Battery units plug into each other as they are stacked. Each connector half hangs behind a window in a sheet steel case, and this part seals the gap between them.

- Datum: the window's centre.
- Window in the sheet: 24 x 98 mm, corner radius 7. The connector's nose, 22 x 96, passes through it.
- Connector flange behind the sheet: 34 x 136, corner radius 6.
- Two shouldered screws, 5 mm across, at 60 mm either side of the centre on the long axis, hold the flange 2 mm from the sheet.
- The socket half must float 1 mm each way, and the seal may not hinder it.
- Rain and dust to IP55, -10 to 55 °C, for ten years.
- Six in a product, 120,000 a year.

A seal that lets its flange slide about must be soft, so I use closed-cell silicone foam. It takes up no water and stays elastic in the cold. The sheet is 3 mm thick, and the screws' shoulders stop it at 2 mm: a squeeze of a third, which presses it against both faces without much force on the connector.

Its outline is the flange's, 34 x 136, and its opening the window's, 24 x 98. Along the sides that leaves a land 5 mm wide. With the socket 1 mm off centre, 4 mm of it still lies between flange and sheet.

The screw holes are 7 mm round 5 mm shoulders, so the foam is not caught when the socket moves its 1 mm. They lie in the broad ends, with 7.5 mm of foam toward the window and 4.5 mm toward the outer edge.

The piece is flat and plain, so a steel-rule die cuts it from sheet.

CAD program (build123d, mm):

```python
"""Connector seal."""

from build123d import *

def spaced(count, pitch):
    return [(k - (count - 1) / 2) * pitch for k in range(count)]


UNSQUEEZED = {1: 1.5, 1.5: 2.5, 2: 3, 2.5: 4, 4: 6, 9: 12}  # a gasket's sheet of foam, by the gap that its stops leave
STACK_WINDOW = (24, 98, 7)  # lets the socket float 1 each way
STACK_FLANGE = (34, 136, 6)
STACK_SEAL_T = 2
STACK_SCREWS = [(0, y) for y in spaced(2, 120)]
FLOAT_HOLE = 7
CUT = Mode.SUBTRACT
MIDDLE = ((0, 0),)


def level(z):
    return Plane.XY.offset(z)


def plates(plane, w, h, r=0, at=MIDDLE):
    with BuildSketch(plane) as sketch:
        with Locations(*at):
            if 2 * r >= min(w, h):
                SlotOverall(max(w, h), min(w, h), rotation=0 if w > h else 90)
            elif r:
                RectangleRounded(w, h, r)
            else:
                Rectangle(w, h)
    return sketch.sketch


def discs(plane, d, at=MIDDLE):
    with BuildSketch(plane) as sketch:
        with Locations(*at):
            Circle(d / 2)
    return sketch.sketch


size = STACK_FLANGE
t = UNSQUEEZED[STACK_SEAL_T]
holes = [(FLOAT_HOLE, STACK_SCREWS)]
windows = [(STACK_WINDOW, MIDDLE)]

with BuildPart() as piece:
    extrude(plates(level(0), *size), t)
    for window, at in windows:
        extrude(plates(level(0), *window, at=at), t, mode=CUT)
    for d, at in holes:
        extrude(discs(level(0), d, at), t, mode=CUT)

result = piece.part
```
